- Guides the steel pushrod between the cam and the piston of a metering pump, and backs the pushrod's return spring.
- Datum: the step in the aluminium housing where its bore narrows from 40 to 36 mm. Distances run toward the cam.
- The 36 mm bore opens into the cam's pocket at 72 mm. In front, the pump head stays 8 mm clear of the step.
- Pushrod: body 29.93 mm in diameter, its front shoulder moving between 32 and 22 mm; ahead of that a 14 mm nose.
- Roller in the pushrod: 35 mm across, 18 mm wide, centre moving from 97 to 87 mm.
- Spring: 24 mm outside, seated at 0 mm, 36 to 61 N.
- From one side come a grease nipple at 38 mm and, at 54 mm, an M6 screw whose 4 mm tip keeps the pushrod from turning.
- Side load at the roller: 202 N at worst. Up to 127 strokes of 10 mm a minute, greased.
- Yearly need: 600.

A steel rod sliding in the aluminium housing itself would wear it, so the rod gets a bronze sleeve. CuSn12 runs well against steel with grease, and the part is round, so it is turned.

The outside is 36.04 mm, a press fit in the 36 mm bore, with a 0.6 mm chamfer to start it. A 39 mm flange, 4 mm thick, stops on the housing's step and sets the depth.

The 30 mm bore is turned 0.07 mm wider than the pushrod. Pressing the sleeve in closes it by about 0.025 mm, which leaves the rod about 0.045 mm. With the rod drawn back, 40 mm of it is still guided. The side load acts 45 mm from the middle of that length, so the pressure peaks at 202 / (30 x 40) x (1 + 6 x 45 / 40) = 1.3 MPa. The sleeve stops where the pocket begins. At full stroke the roller comes within about 2 mm of its rim, so it cannot be much longer.

The front is closed down to a 15 mm hole. That leaves a seat for the spring and 0.5 mm round the rod's nose.

A groove 3 mm wide and 1 mm deep spreads the grease. It lies where the rod's body covers it through the whole stroke. Two 8 mm side holes admit grease and guide screw.

The model, in CadQuery:

```python
"""Guide sleeve.

z runs toward the cam from the flange's front face, 4 mm ahead of the housing's step.
SLEEVE_Y, NIPPLE_Y and DOG_Y are places along the pump, where the step lies at 68.
"""

import cadquery as cq

SLEEVE_D, SLEEVE_Y, SLEEVE_L, SLEEVE_END, TUNNEL_D = 36, 64, 76, 4, 40
SLEEVE_FIT, SLEEVE_HOLE, NIPPLE_Y, GREASE_GROOVE = SLEEVE_D + 0.04, 8, 106, (32, 3)
ROD_D = 30
ROD_NOSE = (14, 28)
DOG_Y = 122

sleeve = (
    cq.Workplane("XY")
    .circle((TUNNEL_D - 1) / 2)
    .extrude(SLEEVE_END)
    .faces(">Z")
    .workplane()
    .circle(SLEEVE_FIT / 2)
    .extrude(SLEEVE_L - SLEEVE_END)
    .faces(">Z")
    .edges()
    .chamfer(0.6)
    .faces(">Z")
    .workplane()
    .hole(ROD_NOSE[0] + 1)
    .faces(">Z")
    .workplane()
    .hole(ROD_D, SLEEVE_L - SLEEVE_END)
)

groove = (
    cq.Workplane("XY", origin=(0, 0, NIPPLE_Y - SLEEVE_Y - GREASE_GROOVE[1] / 2))
    .circle(GREASE_GROOVE[0] / 2)
    .extrude(GREASE_GROOVE[1])
)

# Dog and grease nipple holes, through the -X wall only
holes = (
    cq.Workplane("YZ")
    .pushPoints([(0, y - SLEEVE_Y) for y in (DOG_Y, NIPPLE_Y)])
    .circle(SLEEVE_HOLE / 2)
    .extrude(-SLEEVE_D)
)

result = sleeve.cut(groove).cut(holes)
```
